Inside the soft right-hand horn of a baggage cart there has to be something stiff that ties it to the upright; that is this part, 3,000 a year. It bolts to the flat outer face of an aluminium post. From the joint's centre, two M6 screws come out of the post 13 mm above and below, reaching 6 mm beyond its face, and two 6 mm dowels stand out 6 mm, 26 mm above and below. The horn runs rearward and outward. Its tip is 185 mm behind the joint, 48 mm outboard of the post's face and 54 mm up, about 32 mm wide and 31 mm high. A passenger may lean 400 N on it, taken 165 mm behind the joint, or push forward with 150 N.

Leaning is a load in one upright plane, so a plate on edge suits it. The core is cut from 6.35 mm S355: a tall tongue on the post and an arm that rises and narrows toward the tip. One bend of 17° turns the arm outward into the horn. Where the arm is 21 mm high, 400 N × 51 mm on 467 mm³ gives 44 MPa.

At the post the moment is 400 N × 165 mm = 66 N m. The dowels, 52 mm apart, take it as 1.3 kN each, so the M6 screws, threaded into the plate, only clamp the joint and hold it against the outward tilt.

The lower dowel hole is round. The upper one is a slot, 1 mm longer than wide and upright, so the dowels' pitch may stray while it still bears the fore-and-aft force. Laser cutting and one bend need no tooling of their own. The holes are plugged during zinc plating to keep their fit.

The part in FreeCAD (millimetres):

```python
"""Grip core right, in the cart's axes: x to the right, y forward, z up. The joint's centre, on the post's outer face, is at (177, 105, 855)."""

import math
import FreeCAD as App
import Part
from FreeCAD import Vector

RIGHT = Vector(1, 0, 0)
UP = Vector(0, 0, 1)
UPRIGHT_Y = 105
PANEL_W = 354
GRIP_SCREW_Z, GRIP_CORE_T, GRIP_SPLAY, GRIP_BEND_Y = (842, 868), 6.35, 17, 74
DOWEL_Z = (829, 881)
DOWEL_D = 6
DOWEL_SLIP, DOWEL_FLOAT = DOWEL_D + 0.03, 0.5  # the core's upper hole is a slot along the line of the dowels, so that their pitch may stray


def outline(corners):
    """A closed wire through corners (x, y) or (x, y, radius)."""
    points = [Vector(c[0], c[1], 0) for c in corners]
    runs = []
    for k, (c, p) in enumerate(zip(corners, points)):
        if len(c) == 2:
            runs.append([p])
            continue
        r = c[2]
        a = (p - points[k - 1]).normalize()
        b = (points[(k + 1) % len(points)] - p).normalize()
        half = a.getAngle(b) / 2
        middle = p + (b - a).normalize() * (r * (1 / math.cos(half) - 1))
        runs.append([p - a * (r * math.tan(half)), middle, p + b * (r * math.tan(half))])
    edges = []
    for run, following in zip(runs, [*runs[1:], runs[0]]):
        if len(run) == 3:
            edges.append(Part.Arc(*run).toShape())
        edges.append(Part.LineSegment(run[-1], following[0]).toShape())
    return Part.Wire(edges)


GRIP_CORE = [(124, 821, 6), (124, 890, 6), (60, 890, 60), (-15, 915, 80), (-66, 917, 6), (-66, 901, 6), (-15, 895, 80), (30, 868, 100), (88, 821, 12)]


def grip_core_blank():
    """Cut square to the plate, then bent outward."""
    x, t = PANEL_W / 2, GRIP_CORE_T
    bend = Vector(x, GRIP_BEND_Y, 0)
    splay = math.radians(GRIP_SPLAY)

    # the outline, drawn in y and z, on both sides of the bend
    plate = Part.Face(outline(GRIP_CORE)).extrude(Vector(0, 0, t + 4))
    plate.Placement = App.Placement(Vector(x - 2, 0, 0), App.Rotation(Vector(1, 1, 1), 120))
    arm = plate.rotated(bend, UP, GRIP_SPLAY)

    # the two meet at the mitre
    front = Part.makeBox(200, 200, 200, Vector(x - 100, GRIP_BEND_Y, 800))
    front.rotate(bend, UP, GRIP_SPLAY / 2)
    core = plate.common(front).fuse(arm.cut(front)).removeSplitter()

    # the bent strip, seen from above
    end_x, end_y = x + 160 * math.sin(splay), GRIP_BEND_Y - 160 * math.cos(splay)
    plan = [
        (x, 130),
        (x, GRIP_BEND_Y, 8 + t),
        (end_x, end_y),
        (end_x + t * math.cos(splay), end_y + t * math.sin(splay)),
        (x + t, GRIP_BEND_Y + t * math.tan(splay / 2), 8),
        (x + t, 130),
    ]
    strip = Part.Face(outline(plan)).extrude(Vector(0, 0, 140))
    strip.translate(Vector(0, 0, 800))
    return core.common(strip)


def hole(z, d):
    """A hole through the plate."""
    return Part.makeCylinder(d / 2, GRIP_CORE_T + 2, Vector(PANEL_W / 2 - 1, UPRIGHT_Y, z), RIGHT)


def countersink(z, d):
    """A 90 degree countersink in the plate's inner face."""
    return Part.makeCone(d / 2, 0, d / 2, Vector(PANEL_W / 2, UPRIGHT_Y, z), RIGHT)


def slot(z, d, travel):
    """An upright slot through the plate; its ends' centres lie travel above and below z."""
    x, y, r = PANEL_W / 2 - 1, UPRIGHT_Y, d / 2
    low, high = z - travel, z + travel
    wire = Part.Wire([
        Part.LineSegment(Vector(x, y + r, low), Vector(x, y + r, high)).toShape(),
        Part.Arc(Vector(x, y + r, high), Vector(x, y, high + r), Vector(x, y - r, high)).toShape(),
        Part.LineSegment(Vector(x, y - r, high), Vector(x, y - r, low)).toShape(),
        Part.Arc(Vector(x, y - r, low), Vector(x, y, low - r), Vector(x, y + r, low)).toShape(),
    ])
    return Part.Face(wire).extrude(RIGHT * (GRIP_CORE_T + 2))


core = grip_core_blank()
for z in GRIP_SCREW_Z:
    core = core.cut(hole(z, 6))  # M6, tapped right through
core = core.cut(countersink(DOWEL_Z[0], DOWEL_D + 0.6))
core = core.cut(hole(DOWEL_Z[0], DOWEL_SLIP))
core = core.cut(countersink(DOWEL_Z[1], DOWEL_D + 1.4))
core = core.cut(slot(DOWEL_Z[1], DOWEL_SLIP, DOWEL_FLOAT))

result = core.removeSplitter()
Part.show(result)
```
